On a small handling machine a horizontal beam rests on top of a column. One part behind them holds the two together; 150 a year.

Datum: the line where they meet, on the column's axis and on their common rear face.

- Column: 75 mm wide, with vertical slots for M5 nuts at x = 0 and ±25 mm.
- Beam: 75 mm high, with horizontal slots for M5 nuts 12.5, 37.5 and 62.5 mm above the datum.
- A cable tray is screwed on over the part, into the beam's slot at 37.5 mm, at x = ±20 mm. It needs a flat seat.
- Load: 100 N down on the beam, 255 mm to one side of the column's axis.
- From 91 mm above the datum upward, moving screw tips pass 4.5 mm behind the rear face.
- The machine is taken apart now and then with a hex key.

The joint carries 100 x 255 = 25,500 Nmm in the plane of the rear face, so a flat plate is the right shape. It is laser-cut from 3 mm S355, tumbled and powder-coated.

It is as wide as the column, 75 mm, and 125 mm high: 50 mm below the joint and 75 above, flush with the top of the beam. The screw tips pass at least 16 mm above it. At a height of 156 mm, the plate's top 31 mm would hold nothing and leave only 1.5 mm to the tips, and a finger at their edge could be caught by the passing screws. If the plate takes the whole moment, the stress at the upper column holes is about 11 MPa. The screws' grip therefore counts for more than the plate's strength.

Four screws go into the column at x = ±25 mm, 15 and 40 mm below the joint. Four go into the beam at x = ±20 mm, 12.5 and 37.5 mm above it, and the upper pair also holds the tray. The beam's group is the tighter one: 25,500 / (4 x 23.6) = 270 N a screw, and the load itself adds 25 N. At friction 0.15 that asks for about 2 kN of clamping, which an M5 gives. The holes are 5.5 mm.

The part in CadQuery (millimetres):

```python
"""Joining plate. Origin: the middle of its lower edge, 50 mm below the datum; y points up, and the face at z = 3 lies on column and beam."""

import cadquery as cq

BOTH = (-1, 1)
CLEAR = {3: 3.4, 4: 4.5, 5: 5.5, 2.9: 3.2, 4.2: 4.6}
CART_H = 750
SKIRT_Z = 78
RIM_Z = SKIRT_Z + CART_H
CELL = 25
WIDE = 3 * CELL
TOP = RIM_Z + CELL  # the work surface
COLUMN_L = 230
BEAM_Z = TOP + COLUMN_L + WIDE / 2
PLATE_T = 3  # the plate's thickness
JOINER_Z, JOINER_L = 1033, 125  # flush with the top of the beam, clear of the passing screw tips
JOINER_HOLES = [(s * CELL, z) for s in BOTH for z in (1043, 1068)] + [(s * 20, BEAM_Z - i * CELL) for i in (1, 0) for s in BOTH]

t = PLATE_T
holes = [(x, z - JOINER_Z) for x, z in JOINER_HOLES]
r = 2

plate = (
    cq.Workplane("XY")
    .box(WIDE, JOINER_L, t, centered=(True, False, False))
    .edges("|Z")
    .fillet(r)
    .faces(">Z")
    .workplane(origin=(0, 0, t))
    .pushPoints(holes)
    .hole(CLEAR[5])
)

result = plate
```
